The motor unit of a hand machine must be set fore and aft on a rail, and sideways on two cross rods. Design the block between them.

Datum: the rail's top face, on its centreline; y = 0 is the middle of the motor housing, positive toward the elbow. The rail's head is 14 mm wide and 4 mm thick, on a 9 mm neck 4.5 mm high that stands on the hand shell. The rods are 4 mm across, turned to 3.96 mm where the block slides, 6 mm above the datum, at y = -14 and 12. The motor unit's lugs on them leave 23 mm free, from x = -2 to 21, and the block must allow 12.5 mm of sideways travel there. The lugs are 7 mm long in y and hang down to 2.5 mm above the datum; the unit's floor is at 9.7 mm.

Both settings are clamped with a hex key, by users who may reach 1.3 N m on an M3 screw. Finger force tips the unit with 6.1 N m. There should be no rattle. We need 500 a year.

Everything here is slots and bores at right angles, so it is milled from 6061: posts from above, T-slot from below, rod seats drilled in a jig.

Two posts carry the rods. They are 10.5 mm wide, which leaves 12.5 mm of the 23 mm for travel. The T-slot is 14.1 × 4.1 mm with a 9.2 mm throat, and 2.4 mm lips hold under the rail's head. The body is 35.5 mm long, to resist tipping.

The clamp screws decide the roof. At 1.3 N m an M3 screw pushes with about 1.3 / (0.2 × 0.003) = 2,170 N, and two of them spread the slot. The lugs allow only a 2.2 mm roof beneath them. Alone it would see 4,330 N × 3.1 mm / 28.6 mm³ = 470 MPa in bending and 4,330 N / 78 mm² = 55 MPa in tension, 525 MPa together, and yield. So a bridge, 12 mm long and 4 mm high, crosses the roof between the lugs. The stress is then an estimated 210 to 270 MPa, close to the limit and to be tested.

A set screw on the far side takes up the slot's sideways play. In height 0.1 mm stays, which the clamp screws hold by friction: at 1.3 N m, 0.15 × 2 sides × 2,170 N × 18 mm = 11.7 N m, against the 6.1 N m that tips the unit. Both screws must be tightened to at least 0.7 N m; below that the block rocks on the rail. The front rod, which no screw clamps, keeps its 0.04 mm of running play. The screw on the rear rod cannot keep the unit from turning about that rod: it resists with 0.15 × 2 sides × 2,170 N × 2 mm = 1.3 N m. So the unit rocks at the front rod when the finger force reverses, and the part as drawn misses the need for no rattle. The front bore must be reamed to 3.97 mm, which leaves 0.01 mm and still slides by hand; the rear bore stays at 4 mm, so that the two rods do not bind.

The part in FreeCAD (millimetres):

```python
"""Carriage. Runs on the hand rail; its two posts carry the cross rods of the motor unit. The bridge between them keeps the clamp screws from spreading its slot. The origin is the middle of the motor housing; the middle of the rail's top face, the brief's datum, lies at x = -6, z = -28."""

import FreeCAD as App
import Part
from FreeCAD import Vector

ROD = 4
ROD_Y = (-14, 12)
ROD_Z = -22
LUG_RADIUS = 3.5
SPLINT_X = -6  # the rail's centreline
RAIL_HEAD_Z = -32
RAIL_TOP = -28
RAIL_WIDTH = 14
RAIL_NECK = 9
CARRIAGE_Y, CARRIAGE_WIDTH, CARRIAGE_BOTTOM, CARRIAGE_ROOF, POST_X, POST_TOP = (-17.5, 18), 21, -34.5, -25.8, (-6, 4.5), -18.7
BRIDGE_WIDTH, BRIDGE_TOP = 12, -21.8  # across the carriage's roof, midway between the cross rods
SLOT_PLAY = 0.1
SIDE_SCREW_Y = (-10, 8)
GIB_SCREW_Y = 12

(front, rear), half = CARRIAGE_Y, CARRIAGE_WIDTH / 2
body = Part.makeBox(CARRIAGE_WIDTH, rear - front, CARRIAGE_ROOF - CARRIAGE_BOTTOM,
                    Vector(SPLINT_X - half, front, CARRIAGE_BOTTOM))
posts = [Part.makeBox(POST_X[1] - POST_X[0], 2 * LUG_RADIUS, POST_TOP - CARRIAGE_ROOF,
                      Vector(POST_X[0], y, CARRIAGE_ROOF))
         for y in [y - LUG_RADIUS for y in ROD_Y] + [rear - 2 * LUG_RADIUS]]
bridge = Part.makeBox(CARRIAGE_WIDTH, BRIDGE_WIDTH, BRIDGE_TOP - CARRIAGE_ROOF,
                      Vector(SPLINT_X - half, sum(ROD_Y) / 2 - BRIDGE_WIDTH / 2, CARRIAGE_ROOF))
carriage = body.multiFuse(posts + [bridge]).removeSplitter()

slot_width = RAIL_WIDTH + SLOT_PLAY
slot_height = RAIL_TOP - RAIL_HEAD_Z + SLOT_PLAY
neck_width = RAIL_NECK + 2 * SLOT_PLAY
slot = Part.makeBox(slot_width, 60, slot_height, Vector(SPLINT_X - slot_width / 2, -30, RAIL_TOP - slot_height))
neck = Part.makeBox(neck_width, 60, 20, Vector(SPLINT_X - neck_width / 2, -30, RAIL_TOP - 20))
carriage = carriage.cut(slot.fuse(neck))

screw_z = (RAIL_TOP + RAIL_HEAD_Z) / 2
screw_depth = half - RAIL_WIDTH / 2
for y in ROD_Y:
    carriage = carriage.cut(Part.makeCylinder(ROD / 2, CARRIAGE_WIDTH + 2, Vector(SPLINT_X - half - 1, y, ROD_Z), Vector(1, 0, 0)))
for y in SIDE_SCREW_Y:
    carriage = carriage.cut(Part.makeCylinder(1.5, screw_depth, Vector(SPLINT_X + half, y, screw_z), Vector(-1, 0, 0)))
# a set screw takes up the slot's play
carriage = carriage.cut(Part.makeCylinder(1.5, screw_depth, Vector(SPLINT_X - half, GIB_SCREW_Y, screw_z), Vector(1, 0, 0)))
carriage = carriage.cut(Part.makeCylinder(1.5, rear - ROD_Y[1], Vector(sum(POST_X) / 2, rear, ROD_Z), Vector(0, -1, 0)))

result = carriage.removeSplitter()
Part.show(result)
```
